The supply cable of a pool robot leaves through its deck. Its plug is too big for the cable's seal, so a separate piece, threaded on the cable, closes the deck there.

Datum: cable axis at the shell's top; y rearward, z up; mm.
- Deck opening: half width 43.25 ahead of y = -34, narrowing to 30.25 from y = -25 to 0, then an arc to y = 27.25.
- Flush with the deck: 39 high at y = 24, an arc of radius 90 forward to y = -36, then a front face down to z = 0.4.
- Soft collar: disc 33 across, neck 14, gripping a 2.5 wall; seat centre at z = 32, tilted 16° forward.
- Below: a cable clamp, top at z = 20 for |x| < 40, |y| < 3; its base plate at z = 3.1, y = 23.
- The deck's underside is at z = 32.3 beside the opening at y = 0, and slopes down forward.
- The clamp takes all cable pull. Sun and pool water.
- 10,000 a year; no tools to fit it.

The piece carries no cable pull. It has to stay put, match the deck and seat the collar. I mould it in ASA, which stands the sun, as a 2.5 mm skin that follows the deck's surface, with 0.5 mm of gap to the opening.

The deck itself can hold it down. Two tabs, 2.4 mm thick, reach 8 mm past the hatch's edges at y = 0. Their undersides stand on the clamp at z = 20, and their outer ends lie at z = 31.7, 0.2 to 1 mm under the deck. Once the deck is screwed on, the hatch cannot lift out, and needs no screws of its own.

The tabs alone would let it rock. A leg, 16 mm wide and 2 mm thick, therefore reaches down at y = 23 to the clamp's base plate.

The collar sits in a hollow 34 mm across at its floor, tilted by 16°. The hollow widens upward, so the collar's rim goes in easily. A hole of 14 mm takes its neck, and the floor is the 2.5 mm that it grips.

The model, in FreeCAD:

```python
"""Cable hatch, drawn in its place on the robot: the brief's datum, the cable axis at the shell's top, lies at (0, -128, 228)."""

import math
import FreeCAD as App
import Part
from FreeCAD import Vector

WALL = 2.5
STOUT = 3
SEAM = 0.4
LEAST_DRAFT = 0.55
BOW = ((100, -210), (243, -164))
SHELL_TOP = 228
CROWN_TOP, CROWN_R, CROWN_FLAT, CROWN_TILT = 265.5, 90, (88, -101), -0.7  # flat: half width, front
CABLE_Y = -128
COLLAR_Z = 260
COLLAR_TILT = 16
COLLAR_D = 33
HATCH_HALF, HATCH_TAB = 30, (38, 259.7)  # tab: reach and top
CLAMP = (51, 29, 20)


def tan(degrees):
    return math.tan(math.radians(degrees))


def along(line, at):
    (a, u), (b, v) = line
    return u + (v - u) * (at - a) / (b - a)


def rib(x0, x1, y0, y1, z0, z1, draft):
    """A rectangle drawn from z0 to z1, narrowing on its way."""
    def outline(z, by):
        a, b, c, d = x0 + by, x1 - by, y0 + by, y1 - by
        return Part.makePolygon([Vector(a, c, z), Vector(b, c, z), Vector(b, d, z), Vector(a, d, z), Vector(a, c, z)])

    return Part.makeLoft([outline(z0, 0), outline(z1, abs(z1 - z0) * tan(draft))], True, True)


def both(shape):
    return [shape, shape.mirror(Vector(0, 0, 0), Vector(1, 0, 0))]


COLLAR = App.Placement(Vector(0, CABLE_Y, COLLAR_Z), App.Rotation(Vector(1, 0, 0), COLLAR_TILT))


def collar_peg(z, length, d, draft):
    """A boss or core pin on the collar's plane, d across where it starts, that narrows along its way."""
    cone = Part.makeCone(d / 2, d / 2 - length * tan(draft), length, Vector(0, 0, z))
    return cone.transformed(COLLAR.toMatrix())


def deck_body(depth):
    """The front of the deck, ahead of the crown's flat, as one solid, depth inside the outer face."""
    (half, y0), r = CROWN_FLAT, CROWN_R - depth
    z0, z1 = SHELL_TOP + SEAM - depth, 275
    points = [
        Vector(-half, along(BOW, z0) + 1.05 * depth, z0),
        Vector(-half, y0, z0),
        Vector(-half, y0, z1),
        Vector(-half, along(BOW, z1) + 1.05 * depth, z1),
    ]
    body = Part.Face(Part.makePolygon(points + points[:1])).extrude(Vector(2 * half, 0, 0))
    crown = Part.makeCylinder(r, 2 * half, Vector(half, y0, -r), Vector(-1, 0, 0))
    tilt = App.Placement(Vector(0, 0, CROWN_TOP - depth), App.Rotation(Vector(1, 0, 0), CROWN_TILT))
    return body.common(crown.transformed(tilt.toMatrix()))


def hatch_outline(gap):
    half = [(43 + gap, -180), (43 + gap, -162), (HATCH_HALF + gap, -153), (HATCH_HALF + gap, CABLE_Y)]
    points = [Vector(x, y, 220) for x, y in [(-x, y) for x, y in half[::-1]] + half]
    arc = Part.Arc(points[-1], Vector(0, CABLE_Y + 27 + gap, 220), points[0]).toShape()
    rim = Part.Wire(Part.makePolygon(points).Edges + [arc])
    return Part.Face(rim).extrude(Vector(0, 0, 55))


reach, top = HATCH_TAB
hatch = hatch_outline(-0.25).common(deck_body(0)).cut(deck_body(WALL))
hatch = hatch.fuse(collar_peg(-WALL, 10, COLLAR_D + 5, -20).common(deck_body(1.2))).removeSplitter()

# Two tabs that the deck holds down on the cable's clamp, and a leg that stands on it
tab = rib(COLLAR_D / 2 + 4, reach, CABLE_Y - 1.2, CABLE_Y + 1.2, top + 1.5, SHELL_TOP + CLAMP[2], LEAST_DRAFT)
over_tab = Part.makeBox(reach + 1 - (HATCH_HALF - 0.25), 6, 280 - top, Vector(HATCH_HALF - 0.25, CABLE_Y - 3, top))
for shape in both(tab.cut(over_tab)):
    hatch = hatch.fuse(shape)
leg = rib(-8, 8, CABLE_Y + 22, CABLE_Y + 24, CROWN_TOP, SHELL_TOP + STOUT + 0.15, LEAST_DRAFT)
hatch = hatch.fuse(leg).removeSplitter()

hatch = hatch.cut(collar_peg(0, 10, COLLAR_D + 1, -20))
hatch = hatch.cut(Part.makeCylinder(14 / 2, 25, Vector(0, CABLE_Y, 245)))

result = hatch.removeSplitter()
Part.show(result)
```
